Inside a drone's camera head, one frame holds the roll motor and the outer shell, and bolts to the pitch rotor. Datum: pitch axis and rotor face; x aft, y up, z along the axis.

- Rotor: 10.45 mm spigot, 3 mm long; two M2 screws at x = ±8.5, reaching 4 mm in. Leads come through the spigot.
- Roll motor: 19 mm across, 10.5 mm long, facing forward. Its foot is at x = 11, centred at z = 17, with M1.6 threads ±5 mm along z.
- A 4.95 mm wide ear turns with the camera ahead of the motor and hangs down. The frame must stop it at 45° each way.
- Shell: 15.8 mm inside radius, 32.8 mm long, flat ceiling at y = 12.3, and behind it a sloping flat 14.1 mm from the axis, square to a line 53° up from aft. M1.6 × 5 screws come through its 1.2 mm top at x = -5.5, z = 3.5 and 30.5.
- Peak pitch torque 0.022 N m. Make 500 a year.

Seen from above the frame is a U: a cheek at the rotor, a cheek at the far end, and a 2 mm rear wall for the roll motor. Tools reach nearly all of it from above, so it is milled from 6061 aluminium. A jig places the holes in cheek and wall.

The cheeks are 6 and 4.5 mm thick. That puts both inner faces 11 mm from the roll axis, 1.5 mm clear of the motor. The thicker cheek takes the spigot and the M2 threads.

The frame is 15 mm high, so the cheeks' lower edges lie 11 mm out and 7.5 mm down, at 55.7° from straight down. The ear's half width takes up 10.7° of that, so it stops at 45°.

The rear corners lie at √(13² + 7.5²) = 15.0 mm, inside the shell's 15.8 mm, and the upper ones clear the sloping flat by 0.3 mm. A small tower on each cheek rises to the ceiling, with thread for the shell screws. The length of 32.5 mm leaves the shell 0.3 mm.

The part in OpenSCAD (millimetres):

```openscad
// Camera carrier.

$fn = 96;
eps = 0.001;

CLEAR = 1.8;  // clearance hole of an M1.6 screw
CUP_HUB_D = 10.5;
CUP_SCREWS = [[-8.5, 0], [8.5, 0]];
HEAD_L = 34;
HEAD_TOP = 13.5;
HEAD_WALL = 1.2;
HEAD_SCREWS = [[-5.5, 3.5], [-5.5, HEAD_L - 3.5]];  // the screws at x and z
TOWER_THREAD = 4.5;
CARRIER_L = 32.5;
CARRIER_H = 15;
CARRIER_FRONT = -11;
CARRIER_BACK = 13;
CARRIER_WALL = 2;
CHEEKS = [6, 4.5];
TOWER = [-7.7, -3];
ROLL_FOOT = [-5, 5];
CORNER_R = 2.5;

top = HEAD_TOP - HEAD_WALL;

// The room of a blind tapped hole below z = 0: the thread, then the tap drill's bore.
module tapped(d, pitch, depth) {
    translate([0, 0, -depth])
        cylinder(d = d, h = depth + eps);
    translate([0, 0, -depth - 3 * pitch])
        cylinder(d = d - pitch, h = depth + 3 * pitch);
}

// Seen from above it is a U: two cheeks and the wall that carries the roll motor
module plan() {
    difference() {
        translate([CARRIER_FRONT, 0])
            square([CARRIER_BACK - CARRIER_FRONT, CARRIER_L]);
        offset(r = CORNER_R) offset(delta = -CORNER_R)
            translate([CARRIER_FRONT - 2 * CORNER_R, CHEEKS[0]])
                square([CARRIER_BACK - CARRIER_WALL - CARRIER_FRONT + 2 * CORNER_R,
                        CARRIER_L - CHEEKS[0] - CHEEKS[1]]);
    }
}

module carrier() {
    difference() {
        union() {
            rotate([90, 0, 0])
                linear_extrude(CARRIER_H, center = true)
                    plan();
            for (c = [[0, CHEEKS[0]], [CARRIER_L - CHEEKS[1], CHEEKS[1]]])
                translate([TOWER[0], 0, c[0]])
                    cube([TOWER[1] - TOWER[0], top, c[1]]);
        }
        translate([0, 0, -eps])
            cylinder(d = CUP_HUB_D, h = CHEEKS[0] + 2 * eps);
        for (p = CUP_SCREWS)
            translate([p[0], p[1], -eps])
                cylinder(d = 2, h = CHEEKS[0] + 2 * eps);
        for (p = HEAD_SCREWS)
            translate([p[0], top, p[1]])
                rotate([-90, 0, 0])
                    tapped(1.6, 0.35, TOWER_THREAD);
        for (z = ROLL_FOOT)
            translate([CARRIER_BACK - CARRIER_WALL - eps, 0, HEAD_L / 2 + z])
                rotate([0, 90, 0])
                    cylinder(d = CLEAR, h = CARRIER_WALL + 2 * eps);
    }
}

carrier();
```
